- This pinion drives the output gear of a servo, and carries the highest tooth force in it: 590 N at the worst stall, with 2.5 N m. Unloaded, it turns at about 210 rpm.
- Datum: the end that sits in its wheel; z runs towards the other end.
- The wheel's hole: a ground land 8.80 across from z 2.3 to 3.5; before that, from z 0.8, the pinion's own tooth form cut off at 8.2 across. The wheel's face at z 3.5 needs a stop.
- Output gear: 31 teeth, module 0.8, 20 degrees, shift -0.4, face z 3.75 to 10.75, axis 16.4 mm away; ratio 3.1.
- It turns on a fixed pin of 3.98 mm, between shims at z -0.05 and 10.95.
- Greased and sealed in; 1,500 a year.

At 16.4 mm centres and 3.1:1 the pinion has 10 teeth of module 0.8. So few teeth would be badly undercut; the +0.4 shift that the mate asks for all but removes this. It also leaves 1.32 mm of steel between the root and the 4 mm bore.

590 N on 7 mm of face needs hard flanks over a tough core: 16MnCr5, hobbed, case-hardened, then ground in the bore and on the land.

The teeth run through all 10.9 mm, in three heights. Up to z 2.3 they are cut to 8.1 mm and take the torque from the wheel, with 0.1 mm of room across their tips. Up to 3.5 the tips are ground to 8.82 mm, a press fit of 0.02 that centres the wheel. Beyond, they stand at their full 10.24 mm, and the step is the stop. These 7.4 mm cover the output gear's face with a little over at each end.

CAD program (CadQuery, mm):

```python
"""Third pinion."""

import cadquery as cq
from math import acos, cos, pi, radians, sin, tan

SHIFT, PRESSURE_ANGLE, THINNING = 0.4, 20, 0.02  # each tooth is thinned for backlash
MODULE, TEETH, WIDTH = 0.8, 10, 10.9
SEAT_D, SEAT_L, LAND_D = 8.2, 3.5, 8.8
LAND_L, TIP_ROOM = 1.2, 0.1
PRESS = 0.02
PIN_D = 4  # the fixed pin
TIP_D = MODULE * (TEETH + 2 + 2 * SHIFT)
BREAK = 0.2  # chamfer of the end that enters the wheel


def polar(r, angle):
    return r * cos(angle), r * sin(angle)


def teeth(m, z, shift, width):
    """Involute spur gear with its first tooth on +x."""
    alpha = radians(PRESSURE_ANGLE)
    base, tip = m * z / 2 * cos(alpha), TIP_D / 2
    root = tip - 2.25 * m
    foot = root + 0.2 * m
    start = max(base, foot)
    half = (m * (pi / 2 + 2 * shift * tan(alpha)) - THINNING) / (m * z) + tan(alpha) - alpha
    radii = [start + (tip - start) * (k / 4) ** 1.5 for k in range(5)]
    flank = [(r, half - tan(acos(base / r)) + acos(base / r)) for r in radii]
    pitch = 2 * pi / z

    outline = cq.Workplane("XY").moveTo(*polar(foot, -half))
    for k in range(z):
        mid = k * pitch
        outline = (
            outline.lineTo(*polar(start, mid - half))
            .spline([polar(r, mid - a) for r, a in flank[1:]], includeCurrent=True)
            .threePointArc(polar(tip, mid), polar(tip, mid + flank[-1][1]))
            .spline([polar(r, mid + a) for r, a in flank[-2::-1]], includeCurrent=True)
            .lineTo(*polar(foot, mid + half))
            .threePointArc(polar(root, mid + pitch / 2), polar(foot, mid + pitch - half))
        )
    return outline.close().extrude(width)


seat = cq.Workplane("XY").circle((SEAT_D - TIP_ROOM) / 2).extrude(SEAT_L).faces("<Z").edges().chamfer(BREAK)
land = cq.Workplane("XY", origin=(0, 0, SEAT_L - LAND_L)).circle((LAND_D + PRESS) / 2).extrude(LAND_L)
head = cq.Workplane("XY", origin=(0, 0, SEAT_L)).circle(TIP_D).extrude(WIDTH - SEAT_L)
bore = cq.Workplane("XY").circle(PIN_D / 2).extrude(WIDTH)

result = (
    seat.union(land)
    .union(head)
    .intersect(teeth(MODULE, TEETH, SHIFT, WIDTH))
    .cut(bore)
)
```
